- Purpose: the journal on which a mower's wheel frame swings.
- It sits in an oil-soaked bronze bush, bore 14 mm, 14 mm long over its flange.
- An M8 screw runs through it and clamps it end to end between a shim and a washer, both 24 mm across, with about 15 kN. The bush must stay free, with 1 mm of end play in all.
- Radial load: up to 1.2 kN, with shocks.
- Motion: 54° back and forth, 15 s a stroke, and constant small rocking while mowing.
- Wet grass and grit; no regular greasing.
- Yearly need: 240.

The screw must be tight while the joint stays loose, so the sleeve is longer than the bush: 15 mm against 14, which leaves the 1 mm of end play. The clamp force goes through the sleeve and never squeezes the bush.

Outside it measures 13.96 mm, for 0.04 mm of running clearance. The bore is 8.2 mm, close on the M8 screw, so the pivot doesn't wander. The wall is 2.9 mm, and 15 kN on the end faces gives about 170 MPa.

Pressure in the bush is only 1200/(14 × 14) = 6 MPa. Grit and water are the real enemies, so I take 420 stainless, which can be hardened and doesn't rust like plain steel. It is turned from bar, hardened, then ground on the outside. Chamfers of 0.3 mm on the outer edges help it into the bronze.

The part in CadQuery (millimetres):

```python
"""Pivot sleeve."""

import cadquery as cq

CLOSE = {6: 6.2, 8: 8.2}  # for the bolts of the pivots
RING_EDGE = 0.3
PIVOT_BORE = 14  # the bush's bore
PIVOT_L = 14  # the bush's length in all, its flange included
PIVOT_BOLT, PIVOT_PLAY = 8, 0.5  # a hardened sleeve, bolted to the side plate, turns in the lug's bush
PIVOT_SLEEVE = (CLOSE[PIVOT_BOLT], PIVOT_BORE - 0.04, PIVOT_L + 2 * PIVOT_PLAY)  # bore, outside, length


def sleeve(bore, outside, length):
    return (
        cq.Workplane("XY")
        .circle(outside / 2)
        .extrude(length)
        .edges("%CIRCLE")
        .chamfer(RING_EDGE)
        .faces(">Z")
        .workplane()
        .hole(bore)
    )


result = sleeve(*PIVOT_SLEEVE)
```
